- Job: hangs under the loose lid of a cold bath, keeps the lid in place over the deck's opening and slows heat coming in.
- Datum: the opening's centre. The opening is 149 × 149 mm, with corner radii of 43 at the front and 9 at the rear.
- Three tabs fold down 20 mm into it at left, right and front. Their inner faces are 71.6 mm from the centre. The rear has no tab.
- The lid's flat metal plate laps the opening by 7 mm at the sides and 5 mm at the corners. Two screw heads, 5.5 mm across and 2.4 high, stand out under it at x ±37.
- Bath down to -20 °C, room up to 35 °C, constant damp, water and glycol splashes.
- Lifted off by hand many times a day. 1,000 a year.

The plug has to insulate and locate, and it carries no load, so one piece of closed-cell foam does both. It is die-cut from 10 mm sheet and takes up no water.

The outline follows the opening, 3.7 mm inside it: 141.6 mm square, with radii of 39.3 and 5.3. That leaves 0.8 mm to each tab, so the lid drops in without a search. At the rear, where there is no tab, it can slide back 3.7 mm, still less than the plate's lap. The large front radii also show which way round it goes.

Two 10 mm holes clear the screw heads, so the foam lies flat on the plate.

At worst it passes 0.02 m² × 0.04 / 0.01 × 55 K = 4.4 W. Thicker foam would save little more.

The part in CadQuery (millimetres):

```python
"""Lid plug."""

import cadquery as cq

PANEL_T = 1.21
DECK_R = 1.5
MOUTH = 149
MOUTH_FRONT_R = 43
MOUTH_REAR_R = 9
PLUG_T = 10
HANDLE_X = 37

grow = -DECK_R - PANEL_T - 1
side = MOUTH + 2 * grow

# locates and insulates the lid
result = (
    cq.Workplane("XY")
    .box(side, side, PLUG_T, centered=(True, True, False))
    .edges("|Z and <Y")
    .fillet(MOUTH_FRONT_R + grow)
    .edges("|Z and >Y")
    .fillet(MOUTH_REAR_R + grow)
    .faces(">Z")
    .workplane(origin=(0, 0, 0))
    .pushPoints([(-HANDLE_X, 0), (HANDLE_X, 0)])
    .hole(10)
)
```
